This gear sits on a servo motor's shaft and drives the turning axis of a robot through a larger gear and a 59:1 reducer.

Distances are from the motor's mounting face, along the shaft.
1. Shaft: 35 mm, shoulder at 9, end at 48, with a seat for a 10 x 8 x 32 key and an M8 thread in its end.
2. Mating gear: module 2.5, 92 teeth, 20° pressure angle, face from 25 to 47, axis 155 mm away.
3. Motor and gear go in together through a 90 mm hole.
4. Torque 38 N m at peak, in both directions; up to 2,550 rpm.
5. Grease lubrication in a closed room.
6. The shop can't grind gear teeth.
7. 1,000 a year are needed.

The centre distance settles the teeth: 2 x 155 / 2.5 - 92 = 32. The tip diameter is then 85 mm, which passes the 90 mm hole.

At peak the teeth carry 38 / 0.040 = 950 N. Over the shared 22 mm of face that bends them at about 47 MPa, so wear matters more than strength. I hob the gear in 16MnCr5, case-harden it and grind only the bore. The flanks stay as hobbed. Each tooth is 0.13 mm thin so that slight distortion can't jam the pair, and the 59:1 reducer makes the play small at the robot.

The toothed face runs from 23 to 49 mm, 2 mm past the mating gear at each side. A 60 mm hub fills the space back to the shaft's shoulder. The gear ends 1 mm beyond the shaft, so a washer under an M8 screw clamps it against that shoulder, while the key takes the torque.

The part in CadQuery (millimetres):

```python
"""Slew pinion."""

import math
import cadquery as cq

KEY_WIDTH, KEY_HUB = 10, 3.3  # DIN 6885 A: depth in the hub
BACKLASH = 0.13  # off each tooth

SHAFT = 35  # the servo motor that carries this gear
MOTOR_SHOULDER = 9
MODULE, TEETH, Z0, Z1 = 2.5, 32, 23, 49
TIP = MODULE * (TEETH + 2) / 2

SLEW_PINION_BLANK = [
    (SHAFT / 2, MOTOR_SHOULDER + 0.5),
    (SHAFT / 2 + 0.5, MOTOR_SHOULDER),
    (30 - 1, MOTOR_SHOULDER),
    (30, MOTOR_SHOULDER + 1),
    (30, Z0),
    (TIP, Z0),
    (TIP, Z1),
    (SHAFT / 2 + 0.5, Z1),
    (SHAFT / 2, Z1 - 0.5),
]


def keyway(bore_d, z0, z1):
    """A broached way on the +x side of a bore."""
    return cq.Workplane("XY", origin=(0, 0, z0)).box(bore_d / 2 + KEY_HUB, KEY_WIDTH, z1 - z0, centered=(False, True, False))


def flank(module, teeth, radius, backlash=BACKLASH):
    """The point at this radius on the 20 degree involute of the tooth space that lies on +x."""
    pitch_r, pressure = module * teeth / 2, math.radians(20)
    roll = math.acos(min(pitch_r * math.cos(pressure) / radius, 1))
    half = (math.pi * module / 2 + backlash) / (2 * pitch_r) + math.tan(roll) - roll - math.tan(pressure) + pressure
    return radius * math.cos(half), radius * math.sin(half)


def tooth_space(module, teeth, z0, z1):
    """Its flanks are arcs through three points of the involute."""
    pitch_r = module * teeth / 2
    root, top = pitch_r - 1.25 * module, pitch_r + 1.15 * module
    start = pitch_r * math.cos(math.radians(20))
    left = [flank(module, teeth, r) for r in (root, start, (start + top) / 2, top)]
    right = [(x, -y) for x, y in left]
    return (
        cq.Workplane("XY", origin=(0, 0, z0))
        .moveTo(*right[0])
        .lineTo(*right[1])
        .threePointArc(right[2], right[3])
        .threePointArc((top + module / 3, 0), left[3])
        .threePointArc(left[2], left[1])
        .lineTo(*left[0])
        .close()
        .extrude(z1 - z0)
    )


def spur_teeth(module, teeth, z0, z1):
    """The spaces to cut; a tooth stands on +x."""
    space = tooth_space(module, teeth, z0, z1).val()
    return cq.Workplane("XY").polarArray(0, 180 / teeth, 360, teeth).eachpoint(lambda loc: space.moved(loc))


result = (
    cq.Workplane("XZ")
    .polyline(SLEW_PINION_BLANK)
    .close()
    .revolve(360, (0, 0, 0), (0, 1, 0))
    .cut(spur_teeth(MODULE, TEETH, Z0, Z1))
    .cut(keyway(SHAFT, MOTOR_SHOULDER, Z1))
)
```
